- Seals the encoder cover of a motor against coolant splash.
- It lies between two flat metal faces that close to 0.8 mm.
- The cover's rim is a 126 mm circle, cut off straight 58 mm above the centre. Its wall is about 3.5 mm wide, and at least 4 mm along the straight.
- Four M4 screws pass through on a 108 mm circle at 45°, each in a pillar about 10 mm across that joins the rim.
- Oil mist and warm metal on both sides; opened only to service the encoder.
- 6,000 a year.

Both faces are flat, so a flat ring cut from sheet is enough and needs only a steel-rule die. NBR stands the oil in coolant.

The sheet is 1 mm thick. Closed to 0.8 mm it is squeezed by 20 %.

The outside follows the cover's rim, including the straight cut. The band is 4 mm wide. That is slightly more than the round wall, so a small shift still leaves that wall on rubber; along the straight it gives a 4 mm seal. Round each screw it widens to a 6.5 mm radius to cover the pillar. That leaves 3.75 mm of rubber between the 4.5 mm screw hole and the inside of the motor. The inner corners are rounded by 2 mm, which also spares the die's blade sharp bends.

The model, in build123d:

```python
"""Cover gasket."""

from math import cos, radians, sin
from build123d import *

CLEARANCE = {2: 2.2, 3: 3.4, 4: 4.5, 5: 5.5}
GASKET_T = 1
FRAME = 130
FOOT_D = 126
FLAT_Y = 58
COVER_PCD = 108


def polar(r, angle):
    return r * cos(radians(angle)), r * sin(radians(angle))


def circle_of(d, count, start=0):
    return [polar(d / 2, start + 360 * k / count) for k in range(count)]


COVER_SCREWS = circle_of(COVER_PCD, 4, 45)

with BuildPart() as part:
    with BuildSketch():
        Circle(FOOT_D / 2)
        with Locations((0, FLAT_Y + 10)):
            Rectangle(FRAME, 20, mode=Mode.SUBTRACT)
        with BuildSketch(mode=Mode.SUBTRACT) as window:
            Circle(FOOT_D / 2 - 4)
            with Locations((0, FLAT_Y - 4 + 10)):
                Rectangle(FRAME, 20, mode=Mode.SUBTRACT)
            with Locations(*circle_of(COVER_PCD + 1, 4, 45)):
                Circle(6.5, mode=Mode.SUBTRACT)
            fillet(window.vertices(), 2)
        with Locations(*COVER_SCREWS):
            Circle(CLEARANCE[4] / 2, mode=Mode.SUBTRACT)
    extrude(amount=GASKET_T)

result = part.part
```
